Six identical pins carry the levers, spring anchor and stop of a switch mechanism, and tie its frame to the box's wall. At 6,000 units that makes 36,000 pins a year.

From the outside inwards, each pin crosses the 1.2 mm wall (6.6 mm hole), a 2 mm frame cheek, a 23 mm gap and a second 2 mm cheek. The holes in the cheeks and levers are 6 mm. The pins go in from outside the box; their inner ends can be reached from the front. An insulating moulding stands 9.8 mm beyond the second cheek.

The spring anchor puts 516 N on its pin. The worst load is on the pin inside the stop sleeve, a steel tube of 6 mm bore and 10 mm outside: a cam strikes it 8 mm inside the first cheek, with a blow estimated at 9.5 kN. Life is 5,000 operations, indoors and greased.

At 36,000 a year, cold heading forms the head without cutting it from bar, and the clip groove is rolled. The steel is 23MnB4, quenched and tempered, then zinc plated.

The shank is 5.85 mm, which gives the levers 0.15 mm of play in their 6 mm holes. A 10 mm head covers the wall's 6.6 mm hole.

Wall, cheeks and gap add up to 28.2 mm. The groove starts 28.5 mm from the head, so a clip goes on with 0.3 mm to spare and holds the stack together. The pin ends 3.3 mm beyond the inner cheek, well short of the moulding.

The stop decides the strength. The nearer cheek takes 15/23 of the blow, 6.2 kN, so the shank sees 6,200 / 26.9 = 230 MPa in shear. Hence the hardening. The groove, only 5 mm across, lies outside the cheeks and carries none of this. Bending is shared with the sleeve and is to be tested.

CAD program (build123d, mm):

```python
"""Frame pin. Through the wall and both cheeks, which its head and clip tie together."""

from build123d import *

T = 1.2
FRAME_T = 2
FRAME_GAP = 23
CHEEK_LEVEL = FRAME_T + FRAME_GAP
PIN = 6
PLAY = 0.15
PIN_HEAD = (10, 2.5)
GROOVE_W = 0.75
PIN_GROOVE = 5
LOW = (Align.CENTER, Align.CENTER, Align.MIN)
FRAME_PIN = (31.5, T + CHEEK_LEVEL + FRAME_T + 0.3)


def headed_pin(length, groove):
    with BuildPart() as pin:
        Cylinder(PIN_HEAD[0] / 2, PIN_HEAD[1], align=LOW)
        with Locations((0, 0, -length)):
            Cylinder((PIN - PLAY) / 2, length, align=LOW)
        with Locations((0, 0, -groove - GROOVE_W)):
            add(ring(PIN_GROOVE, PIN, GROOVE_W), mode=Mode.SUBTRACT)
    return pin.part


def ring(bore, outside, height):
    with BuildPart() as part:
        with BuildSketch():
            Circle(outside / 2)
            Circle(bore / 2, mode=Mode.SUBTRACT)
        extrude(amount=height)
    return part.part


result = headed_pin(*FRAME_PIN)
```
